Coolant must not get in where an encoder cover meets the flat rear face of a servo motor. The cover has metal feet that set a gap of 1.6 mm all round; you fill it.

Centre on the shaft axis. The cover's rim is a ring, 74.8 mm inside and 82 mm outside. On the +y side it runs out into a hollow nose, open toward the motor. The rim there follows the polygon (-3.5, 20), (-3.5, 49), (6, 49), (16.3, 45), (19.5, 20), widened by 2.3 mm all round. The encoder itself fills the ring's opening and must pass through.

The four feet, with the screws in them, stand on a 90 mm circle at 45° and come in to 41.2 mm from the centre. The joint gets to 100 °C and is opened when the encoder is changed. 20,000 pieces a year.

A flat gap with a fixed height wants a flat gasket, cut from sheet with a steel-rule die. FKM stands both the coolant and 100 °C for years.

The sheet is 2 mm thick. The feet stop the cover at 1.6 mm, so the rubber is squeezed by 20 per cent whatever the fitter's torque.

The outside follows the rim, and the round opening is 74.8 mm, which leaves a band 3.6 mm wide. At 41 mm radius it passes just inside the feet. So it needs no screw holes, and the screws stay outside the sealed space.

A plain round edge would pass too close, though. The gap to each foot would be 0.2 mm, while the squeezed band spreads by about 0.45 mm a side, and a die-cut rubber edge can be some tenths out as well. A foot that comes down on rubber holds the cover up, and the joint can leak. So the outside has a hollow of 5 mm radius round the centre of each of the four screws. That leaves 1.2 mm to the foot and a band still 2.6 mm wide.

Under the nose I leave the rubber whole instead of cutting a second opening. The narrow strip round such an opening would be hard to place, while a solid tongue lies flat and also shows the fitter which way round the gasket goes.

The part in FreeCAD (millimetres):

```python
"""Encoder gasket."""

import math
import FreeCAD as App
import Part
from FreeCAD import Vector

Z_BACK = -170
DRAFT = 1.5
GASKET_T, GASKET_SQUEEZED = 2, 1.6
Z_RIM = Z_BACK - GASKET_SQUEEZED
RIM_R = 41
MOUTH_R = 37.4
COVER_CIRCLE = 90
FOOT_HOLLOW_R = 5  # keeps the squeezed rubber clear of the cover's feet
NOSE_PLAN = [(-3.5, 20), (-3.5, 49, 1), (6, 49, 8), (16.3, 45, 5), (19.5, 20)]
Z_NOSE = -203


def slope(angle):
    return math.tan(math.radians(angle))


def outline(points, offset):
    """A closed outline through (u, v), or (u, v, corner radius)."""
    # convex and clockwise, so the outside is on the left of each side
    corners = [Vector(p[0], p[1], 0) for p in points]
    normals = []
    for i, corner in enumerate(corners):
        side = corners[(i + 1) % len(corners)] - corner
        normals.append(Vector(-side.y, side.x, 0).normalize())

    arcs = []
    for i, p in enumerate(points):
        radius = p[2] if len(p) == 3 else 0
        n1, n2 = normals[i - 1], normals[i]
        centre = corners[i] - (n1 + n2) * (radius / (1 + n1.dot(n2)))
        middle = (n1 + n2).normalize()
        arcs.append([centre + n * (radius + offset) for n in (n1, middle, n2)])

    edges = []
    for i, arc in enumerate(arcs):
        edges.append(Part.Arc(*arc).toShape())
        edges.append(Part.LineSegment(arc[2], arcs[(i + 1) % len(arcs)][0]).toShape())
    return Part.Face(Part.Wire(edges))


def rim(height):
    nose = outline(NOSE_PLAN, (Z_RIM - Z_NOSE) * slope(DRAFT) + 1.5)
    nose = nose.extrude(Vector(0, 0, height))
    # the seam of the disc lies inside the nose
    disc = Part.makeCylinder(RIM_R, height).rotated(Vector(0, 0, 0), Vector(0, 0, 1), 90)
    body = disc.fuse(nose).removeSplitter()
    corners = [
        e for e in body.Edges
        if abs(e.BoundBox.ZLength - height) < 0.01
        and abs(math.hypot(e.CenterOfMass.x, e.CenterOfMass.y) - RIM_R) < 0.01
    ]
    return body.makeFillet(2, corners)


cutters = [Part.makeCylinder(MOUTH_R, GASKET_T + 2, Vector(0, 0, -1))]
for angle in (45, 135, 225, 315):
    a = math.radians(angle)
    foot = Vector(COVER_CIRCLE / 2 * math.cos(a), COVER_CIRCLE / 2 * math.sin(a), -1)
    cutters.append(Part.makeCylinder(FOOT_HOLLOW_R, GASKET_T + 2, foot))

gasket = rim(GASKET_T)
for cutter in cutters:
    gasket = gasket.cut(cutter)

result = gasket.removeSplitter()
Part.show(result)
```
